Four infrared lamps on a dock's circuit board guide a robot home. The robot steers by which lamps it sees, so each lamp's beam has to be bounded.

Datum: the board's front face, on the centre line at lamp height.
- Lamps at x ±2 and ±24.
- At 1 m ahead, no lamp may show more than 100 mm past the centre line. The outer pair must spread at least 35° outwards.
- Board 1.6 thick, with two 2.4 mm holes at x ±16 for locating.
- A panel that passes infrared stands 22 mm in front of the board.
- Screw bosses at x ±54 leave room to x ±50. The board ends 6 above the lamps.
- Dry, indoors, no load.
- One per dock, 60,000 docks a year.

Each lamp gets its own open cell, 20 mm deep, which leaves about 2 mm to the panel. The side walls do the aiming. The middle wall is 1.2 mm thick at the board and 0.8 at the front, because the cells widen with draft. An inner lamp 2 mm off centre is therefore cut off at atan(1.6 / 20) = 4.6° past straight ahead. At 1 m that is about 80 mm over the line, so both inner lamps are seen only in a narrow lane.

The outer cells run from x 22.6 to 42 and let their lamps spread 42° outwards.

ABS pigmented with carbon black blocks the light between cells; a black dye could let infrared through. A 1.4 mm web joins the four cells into one moulding, so their spacing cannot drift. Two 2.35 mm pegs enter the board's holes and hold the mask in place while its adhesive sets. All cells open forwards, so the mould needs no slides.

The model, in CadQuery:

```python
"""Beacon mask. A cell for each lamp. The middle wall cuts the inner beams off 4.6 degrees past straight ahead, so that they overlap in a narrow lane.

The origin is on the board's back face, on the centre line and 80 below the lamps; y points up, and z forwards through the board.
"""

import cadquery as cq

WALL = 2
DRAFT = 0.6
RIB_COVE = WALL / 4
BOARD = 1.6
LAMP_Z = 80
MASK_CELLS = ((0.6, 10), (22.6, 42))
MASK_Z = (75, 84)
MASK_L = 20
MASK_PEGS = [(-16, LAMP_Z), (16, LAMP_Z)]


def mask_cells(draft, grow=0, r=0):
    """One drafted block for each cell, from the board to the front of the mask."""
    blocks = []
    for x0, x1 in MASK_CELLS:
        outline = cq.Sketch().rect(x1 - x0 + 2 * grow, MASK_Z[1] - MASK_Z[0] + 2 * grow)
        if r:
            outline = outline.vertices().fillet(r).reset()
        for side in (-1, 1):
            centre = (side * (x0 + x1) / 2, sum(MASK_Z) / 2, BOARD)
            blocks.append(cq.Workplane("XY", origin=centre).placeSketch(outline).extrude(MASK_L, taper=draft))
    return blocks


p = (
    cq.Workplane("XY", origin=(0, LAMP_Z, BOARD))
    .rect(2 * MASK_CELLS[1][0], 6)
    .extrude(1.4)
)
for block in mask_cells(DRAFT, grow=1.4):
    p = p.union(block)
for block in mask_cells(-DRAFT, r=RIB_COVE):
    p = p.cut(block)

# these pegs locate it for bonding
pegs = (
    cq.Workplane("XY", origin=(0, 0, BOARD))
    .pushPoints(MASK_PEGS)
    .circle(2.35 / 2)
    .extrude(-(BOARD + 0.4), taper=DRAFT)
)

result = p.union(pegs)
```
